- Wheel drive of a small balancing robot: three of these gears in a row link motor and axle in each of two legs. All six are to be the same piece.
- Each turns on its own 2 mm steel pin, between bosses 6.1 mm apart. The pins are 11.5 mm apart, and each gear sits 2.9 mm further along its pin than the one before.
- First mate: motor pinion, 10 teeth, module 0.5, shifted outward by 0.3 of the module, 10.5 mm from the first pin.
- Last mate: axle wheel, 32 teeth, module 0.5, shifted inward by 0.3 of the module, 2.7 mm wide, 11.5 mm from the third pin.
- Overall reduction wanted: 35:1 or more.
- Speeds up to 3,900 rpm; axle torque peaks at 0.08 N m, in both directions.
- Greased, enclosed, indoors.
- 600,000 a year.

With module 0.5, pins 11.5 mm apart mean 46 teeth in each pair. Splitting them 32 and 14 also suits both ends of the row, and gives 3.2 × (32/14)³ = 38:1.

At 600,000 a year the gear is moulded, both toothings in one shot. Acetal runs quietly and with little friction at 3,900 rpm. It is strong enough: the last gear sees 80 / 8 = 10 N on its small teeth, about 22 MPa at the root.

The wheel is 2.4 mm wide. With steps of 2.9 mm, neighbouring wheels pass each other with 0.5 mm between them. The pinion is 3.3 mm long, so it covers its mate with some overlap.

The 14 teeth are shifted outward by 0.3 of the module and the 32 inward by as much. This keeps the centre distance, avoids undercut on the pinion and leaves nearly 2 mm between its roots and the 2.1 mm bore. Length is 5.7 mm, for 0.2 mm of play at each end.

CAD program (CadQuery, mm):

```python
"""Stage gear."""

import math
import cadquery as cq


def toward(start, length, angle):
    return start[0] + length * math.cos(math.radians(angle)), start[1] + length * math.sin(math.radians(angle))


ORIGIN = (0, 0)
FINE = 0.5  # module
STAGE_WHEEL = 32
STAGE_PINION = 14
SHIFT, THINNING = 0.3, 0.1  # in modules: pinions are shifted out and wheels in
STAGE_FACE, STAGE_STEP = 2.4, 2.9
STAGE_LENGTH = 2 * STAGE_STEP - 0.1
PIN = 2


def hole(d, z0, z1, lead):
    """A parallel hole about Z, with a lead-in at its mouth z0."""
    r = d / 2
    profile = [(0, z0), (r + lead, z0), (r, z0 + lead), (r, z1), (0, z1)]
    return cq.Workplane("XZ").polyline(profile).close().revolve(360, (0, 0), (0, 1))


def teeth(module, count, z0, z1, shift=0):
    """Involute teeth, 20 degrees, the first on +X."""
    pitch = module * count / 2
    base, root, tip = pitch * math.cos(math.radians(20)), pitch - module * (1.25 - shift), pitch + module * (1 + shift - 0.15 * (shift > 0))

    def half(r):
        roll = math.acos(min(base / r, 1))
        thick = (math.pi / 2 + 2 * shift * math.tan(math.radians(20)) - THINNING) / count
        return math.degrees(thick + math.tan(math.radians(20)) - math.radians(20) - math.tan(roll) + roll)

    radii = (root, (max(base, root) + pitch + module * shift) / 2 + 0.2 * module, tip)
    outline = cq.Workplane("XY", origin=(0, 0, z0))
    for k in range(count):
        up, down = ([toward(ORIGIN, r, 360 * k / count + s * half(r)) for r in radii] for s in (-1, 1))
        outline = outline.lineTo(*up[0]) if k else outline.moveTo(*up[0])
        outline = outline.threePointArc(up[1], up[2]).lineTo(*down[2]).threePointArc(down[1], down[0])
    return outline.close().extrude(z1 - z0)


gear = (
    teeth(FINE, STAGE_WHEEL, 0, STAGE_FACE, -SHIFT)
    .union(teeth(FINE, STAGE_PINION, STAGE_FACE, STAGE_LENGTH, SHIFT))
    .cut(hole(PIN + 0.1, 0, STAGE_LENGTH, 0.3))
)

result = gear
```
